The upper half of a drone's tube body needs a cover round its battery. An inner metal frame carries the flight and landing loads; the cover meets knocks, sun and air up to 45 °C. Heights are from the seam with the lower cover.

- Inside, battery and frame fill Ø94.2.
- At the top, a bulkhead lies at 210, and a cap with a Ø100.6 bore reaches down over the cover to 196.
- At the seam, the lower cover is Ø100 and has a rebate Ø97.8, 6.3 deep, to locate this one. It is of ASA, and screwed to the aluminium frame 98 below the seam.
- Four leg brackets, 16 wide, pass through on the diagonals to reach the frame. Their tops are at 65. Their lower edges slope from 37.8 at radius 50 up to 46.7 at radius 43.8.
- The cover is held between its neighbours and must lift off upward once cap and legs are gone.
- Keep it light. 200 a year.

With no load to carry, this can be a printed tube, and ASA stands the sun. It is Ø100 outside and Ø94.8 inside, 208 high, which leaves 2 under the bulkhead so that the frame and not the cover takes the clamping.

When cold, 0.2 would do for that; the rest is for the heat. ASA grows by about 0.000095 of its length per degree, and the aluminium frame by 0.000023. From the lower cover's screws to the bulkhead there are 308 of ASA, which from 20 to 45 °C outgrow the frame by 308 × 0.000072 × 25 = 0.55. With the covers at 70 °C in the sun it is 1.3, which leaves 0.7. With a gap of only 0.2, the cover would be squeezed under the bulkhead at 45 °C already.

To save weight I sink triangular pockets 1.2 deep into the 2.6 wall, in four bays of 52. Ribs 6 wide and diagonal braces 4.5 wide keep the full thickness between them. The pockets' upper and lower edges slope at 45°, so they print without support.

It is printed upside down. The locating tongue, Ø97.2 and 6 long, then comes last and steps inward, so nothing overhangs there.

Four windows, 16.5 wide, let the leg brackets through with 0.25 to spare at the sides and top. Their sills follow the slope of the brackets' lower edges, 1.2 below them. In the sun the sills rise by 0.6, and the cover grows outward by 0.2, which on this slope closes another 0.3. That leaves 1.2 - 0.9 = 0.3, where sills only 0.4 below the brackets would press on them. There are no screws; tongue and cap hold the cover in place. If a jolt lifts it, the sills meet the brackets after 1.2, with the tongue still 4.8 deep in its rebate.

CAD program (CadQuery, mm):

```python
"""Ribbed shell. Its z = 0 is the seam; BRACKET_TOP and the constants that end in _Z are heights above the drone's feet."""

import math
import cadquery as cq

HEAD_Z = 591
SEAM_Z = 381
DIAGONALS = (45, 135, 225, 315)
QUARTERS = (0, 90, 180, 270)
BODY_D = 100
RAIL_R = 43.8
RIBBED_ID, POCKET_DEPTH, POST_ANGLE = 94.8, 1.2, 19
RIB_Z, BAY, BAYS, RIB_W, BRACE_W, BRACE_SPAN, BRACE_FLANK = 378, 52, 4, 6, 4.5, 60, 1.3
RIBBED_H = HEAD_Z - SEAM_Z - 2  # in the sun the covers outgrow the frame by 1.3
TONGUE_D = 97.2
TONGUE_L = 6
LEG_D = 12
LEG_L = 474
LEG_SPLAY = 35
FOOT_T = 3
LEG_FROM = 30
HINGE_R = 58
HINGE_Z = (LEG_FROM + LEG_L + FOOT_T) * math.cos(math.radians(LEG_SPLAY)) + LEG_D / 2 * math.sin(math.radians(LEG_SPLAY))
BRACKET_W = 16
BRACKET_TOP = 446
BRACKET_IN = 6.5


def brace(lean):
    """A diagonal rib with sloping flanks, which follows the shell's round."""
    half = BRACE_W / 2 * math.hypot(BAY, BRACE_SPAN) / BRACE_SPAN
    sections = []
    for k in range(-4, 5):
        x = k * BRACE_SPAN / 7.5
        z = lean * x * BAY / BRACE_SPAN
        flanks = [(-math.sqrt((BODY_D / 2 + rise) ** 2 - x * x), half - BRACE_FLANK * rise) for rise in (1.5, -POCKET_DEPTH - 0.5)]
        points = [*[(x, y, z + h) for y, h in flanks], *[(x, y, z - h) for y, h in flanks[::-1]]]
        sections.append(cq.Wire.makePolygon([cq.Vector(*p) for p in points], close=True))
    return cq.Workplane(obj=cq.Solid.makeLoft(sections))


def shell_pockets(lean):
    """The eight triangular pockets of the front face; lean is the way in which the lowest brace rises."""
    out, floor, reach = BODY_D / 2 + 1, BODY_D / 2 - POCKET_DEPTH, 45 - POST_ANGLE / 2
    pockets = cq.Workplane("XY")
    for bay in range(BAYS):
        low = RIB_Z - SEAM_Z + bay * BAY + RIB_W / 2
        high = low + BAY - RIB_W
        groove = [(out, low - 1), (floor, low + POCKET_DEPTH), (floor, high - POCKET_DEPTH), (out, high + 1)]
        pockets.add(
            cq.Workplane("XZ")
            .polyline(groove)
            .close()
            .revolve(2 * reach, (0, 0, 0), (0, 1, 0))
            .rotate((0, 0, 0), (0, 0, 1), -90 - reach)
            .cut(brace(lean * (-1) ** bay).translate((0, 0, (low + high) / 2)))
        )
    return pockets


def bracket_edge(radius):
    """The height above the drone's feet at which the bracket's lower edge crosses that radius."""
    turn = math.radians(LEG_SPLAY)
    return HINGE_Z - (BRACKET_IN + (radius - HINGE_R) * math.cos(turn)) / math.sin(turn)


shell = (
    cq.Workplane("XY")
    .circle(BODY_D / 2)
    .extrude(RIBBED_H)
    .rotate((0, 0, 0), (0, 0, 1), DIAGONALS[0])
    .union(cq.Workplane("XY").circle(TONGUE_D / 2).extrude(-TONGUE_L))
    .faces(">Z")
    .workplane(origin=(0, 0, 0))
    .hole(RIBBED_ID)
)
for k, angle in enumerate(QUARTERS):
    shell = shell.cut(shell_pockets((-1) ** k).rotate((0, 0, 0), (0, 0, 1), angle))

sill = [(r, bracket_edge(r) - 1.2 - SEAM_Z) for r in (RAIL_R, BODY_D / 2 + 1)]  # the sun closes 0.9 of this gap
window = [*sill, *[(r, BRACKET_TOP + 0.25 - SEAM_Z) for r, _ in sill[::-1]]]
opening = cq.Workplane("XZ").polyline(window).close().extrude(BRACKET_W / 2 + 0.25, both=True)
for angle in DIAGONALS:  # the leg brackets seat on the rails through these
    shell = shell.cut(opening.rotate((0, 0, 0), (0, 0, 1), angle))

result = shell
```
